The top of a shelf-lifting robot is a 5 mm steel plate that rests on four rods, and each rod's upper joint needs an anchorage under it. The joint's 16 mm shoulder screw lies level, 38 mm below the plate's underside. In lifting, the rod pushes up with as much as 2.2 kN. Its ball is 21 mm wide and seats against the side of the anchorage; on the other side a washer and an M12 nut clamp a thickness of 10 mm. Two ribs, 30 mm deep, run under the plate, parallel to the screw, with 58 mm between them. The screw lies midway between the ribs, and above the clamped 10 mm the plate has a slot of 30.2 x 10.2 mm, its length across the ribs. Plate and ribs are of weldable steel, and the hall is dry. The yearly need is 1,200.

The rod pushes beside the anchorage, not under it: half the ball plus half of 10 mm is 15.5 mm off, which makes 2,200 x 15.5 = 34 N m. Left to the 5 mm plate alone, that would bend it with 34,000 / (58 x 5² / 6) = 141 MPa and tilt the joint. So I make the piece a web that fills the gap between the ribs, 57.8 mm wide, and weld it to both ribs and to the plate.

It is laser cut from 10 mm S355, the thickness that the screw clamps. A tab 30 mm wide and 4 high enters the plate and places it for welding. The lower corners are rounded to 24 mm. The rounding ends 2 mm below the ribs, so the side welds keep their full 30 mm.

The eye is reamed to 16 mm, chamfered on one face, and has 10 mm of steel below it.

The model, in CadQuery:

```python
"""Suspension. A web that is welded to the lift plate and to both ribs, which take the moment of the rod beside it.

The origin is the eye's centre, on the face without a chamfer; y points up to the plate. PLATE_TOP and ROD_TOP are heights above the floor.
"""

import cadquery as cq

WELD_GAP = 0.1
TAB_L, TAB_H = 30, 4  # the tab stands in a slot of the lift plate, and places the web for welding
EDGE = 0.5  # lead-in chamfer
PLATE_TOP, PLATE_T = 283, 5
PLATE_Z = PLATE_TOP - PLATE_T
RIB_T = 6
RIB_APART = 64
ROD_TOP = 240
LEVER_T = 10
LEVER_TIP_R = 18
EYE_D = 16
SUSPENSION_W = RIB_APART - RIB_T - 2 * WELD_GAP  # from rib to rib

high = PLATE_Z - ROD_TOP
tab = cq.Workplane("XY").center(0, high + TAB_H / 2).rect(TAB_L, TAB_H).extrude(LEVER_T)
lug = (
    cq.Workplane("XY")
    .center(0, (high - LEVER_TIP_R) / 2)
    .rect(SUSPENSION_W, high + LEVER_TIP_R)
    .extrude(LEVER_T)
    .edges("|Z and <Y")
    .fillet(LEVER_TIP_R + 6)
    .union(tab)
    .faces("<Z")
    .workplane(origin=(0, 0, 0))
    .hole(EYE_D)
    .faces(">Z")
    .edges(cq.selectors.RadiusNthSelector(0))
    .chamfer(EDGE)
)

result = lug
```
